Please design the seal under a flat lid on the roof of a vehicle's body. It has to keep dripping water out of the battery bay; the lid is opened only for service.

The lid measures 700 × 364 mm with 10 mm corners. The opening beneath it is 652 × 316 mm, also with 10 mm corners and on the same centre, which is the datum. Eighteen threaded posts, 7.1 mm across, stand round the opening on a rectangle of 676 × 340 mm: six equal spaces along each long side and three along each short side. They stop the lid 4 mm above the roof. Between posts the lid may bow up by about 0.5 mm.

Greenhouse air, warm and humid. 50 a year.

The posts fix the gap at 4 mm, so the seal's thickness sets how hard it is squeezed. Closed-cell EPDM foam, 6 mm thick, is pressed by a third at the posts. Where the lid bows by 0.5 mm it is still pressed by (6 − 4.5)/6, a quarter. A 4 mm foam would seal nowhere between the posts.

The ring covers the whole land between opening and lid edge, 24 mm wide, so water has a long way to creep. The holes for the posts are 8.1 mm, 1 mm over the posts. The foam drops over them without bunching, and about 8 mm of it remains on either side of each hole.

It is cut by laser in one piece from sheet, so there is no joint to leak and no tool to make.

CAD program (build123d, mm):

```python
"""Battery gasket."""

import math
from build123d import *

STANDOFF_D = {3: 4.2, 4: 7.1}  # self-clinching standoffs and their holes
FOAM_T = 6
RIM = 24
RIM_PITCH = 125
RIM_CORNER = 10
BATTERY_LID = (700, 364)
CUT = Mode.SUBTRACT


def grid(*pattern):
    return GridLocations(*pattern).local_locations


def rim_screws(width, length):
    """Places all round a cover, in the middle of its gasket."""
    spans = (width - RIM, length - RIM)
    gaps = [math.ceil(span / RIM_PITCH) for span in spans]
    spots = grid(spans[0] / gaps[0], spans[1] / gaps[1], gaps[0] + 1, gaps[1] + 1)
    return [spot for spot in spots if abs(spot.position.X) > spans[0] / 2 - 1 or abs(spot.position.Y) > spans[1] / 2 - 1]


def opening(width, length):
    """What a cover of that size closes: width, length and corner."""
    return width - 2 * RIM, length - 2 * RIM, RIM_CORNER


def make_plate(width, length, thickness, corner, holes=(), window=None):
    """Flat plate with rounded corners; holes: (diameter, places); window: (width, length, corner)."""
    with BuildPart() as plate:
        with BuildSketch():
            RectangleRounded(width, length, corner)
            if window:
                RectangleRounded(*window, mode=CUT)
            for diameter, places in holes:
                with Locations(places):
                    Circle(diameter / 2, mode=CUT)
        extrude(amount=thickness)
    return plate.part


size = BATTERY_LID

result = make_plate(*size, FOAM_T, RIM_CORNER, [(STANDOFF_D[4] + 1, rim_screws(*size))], opening(*size))
```
